The encoder housing of a servo motor needs a removable cover that keeps out water jets and screens the magnetic turn counter from stray fields.

Seen from the rear, with the shaft's axis as datum, the rim it lies on is a cross of two rectangles, 78 × 51. Two corners are cut away beyond (−17.7, 30.5) and (17.7, −30.5), where other screw heads must stay reachable. M3 screws pass through at (35, 22) and (−35, −22). Screws of 2.9 mm go in at (−13.5, 35) and (13.5, −35). A round rubber cord, 1.3 thick, lies in a groove 1 deep just inside the screws, and this part must press it flat. There are 16 mm of free length behind the rim. It may get oily. 100,000 a year.

Screening a magnetic sensor calls for a magnetic metal, so the lid is mild steel, DC01. A flat blank is enough, because the rim already has the height and the seal's groove. It is pierced and blanked from strip in one die, tumbled, then painted black against rust.

At 1.2 mm thick it spans the four screws and closes the 1.3 cord into its 1 mm groove, a squeeze of 23%.

The outline follows the rim, 78.1 across, with the same two corners left out so that the screws there can be reached with the lid on. Outside corners are rounded to 1.5 or 2 mm, and the upper edge to 0.4 so that it is not sharp to the hand. All four holes are 3.4, which suits the M3 and the 2.9 screws alike and needs one punch size.

CAD program (build123d, mm):

```python
"""Lid."""

from math import cos, radians, sin
from build123d import *

FLANGE = 80
M3_HOLE = 3.4
FLAT_W, LOBE_R, CHANNEL_R = 53, 3, 6.5
LOBE_SCREW = (22, 35)
NOTCH_R = 4
CAP_INSET = 0.8
LID_T = 1.2
LEDGE = (17.7, 30.5)
LEDGE_R = 1.5
LID_SCREW = (13.5, 35)
LID_EDGE_R = 0.4


def turned(point, angle):
    c, s = cos(radians(angle)), sin(radians(angle))
    return point[0] * c - point[1] * s, point[0] * s + point[1] * c


QUARTERS = (0, 90, 180, 270)
CAP_SCREWS = [turned((-LOBE_SCREW[0], LOBE_SCREW[1]), a) for a in QUARTERS]
LONG_SCREWS = CAP_SCREWS[1::2]
SHORT_SCREWS = [turned((-LID_SCREW[0], LID_SCREW[1]), a) for a in QUARTERS[::2]]


def circles(places, d):
    with BuildSketch() as sketch:
        with Locations(*places):
            Circle(d / 2)
    return sketch.sketch


def sharp_corners(sketch):
    """The vertices at which an outline is not tangent."""
    def ways(vertex):
        return [edge % t for edge in sketch.edges() for t in (0, 1) if (edge @ t - Vector(vertex)).length < 1e-4]
    return [v for v in sketch.vertices() if abs(ways(v)[0].dot(ways(v)[1])) < 0.99]


def body_outline(inset=0.0):
    with BuildSketch() as sketch:
        Rectangle(FLANGE - 2 * inset, FLAT_W - 2 * inset)
        Rectangle(FLAT_W - 2 * inset, FLANGE - 2 * inset)
        fillet(sketch.vertices().sort_by_distance((0, 0, 0))[:4], CHANNEL_R + inset)
        fillet(sharp_corners(sketch), max(LOBE_R - inset, 1))
    return sketch.sketch


def lobe_corners(corner, radius, side, angles=QUARTERS):
    """All that lies beyond a corner point, at the right (1) or left (-1) lobe of each flat."""
    reach = 18
    with BuildSketch() as sketch:
        with Locations(*[turned((side * (corner[0] + reach / 2), corner[1] + reach / 2), a) for a in angles]):
            RectangleRounded(reach, reach, radius)
    return sketch.sketch


def cap_plan(inset):
    """The cap's outline above its two screw ledges."""
    with BuildSketch() as plan:
        add(body_outline(CAP_INSET + inset))
        add(lobe_corners((LEDGE[0] - inset, LEDGE[1] - inset), NOTCH_R + inset, -1, QUARTERS[::2]), mode=Mode.SUBTRACT)
    return plan.sketch


with BuildPart() as lid:
    with BuildSketch() as outline:
        add(cap_plan(0.15))
        fillet(sharp_corners(outline), LEDGE_R)
        add(circles(LONG_SCREWS + SHORT_SCREWS, M3_HOLE), mode=Mode.SUBTRACT)
    extrude(amount=LID_T)
    fillet(lid.faces().sort_by(Axis.Z)[-1].outer_wire().edges(), LID_EDGE_R)

result = lid.part
```
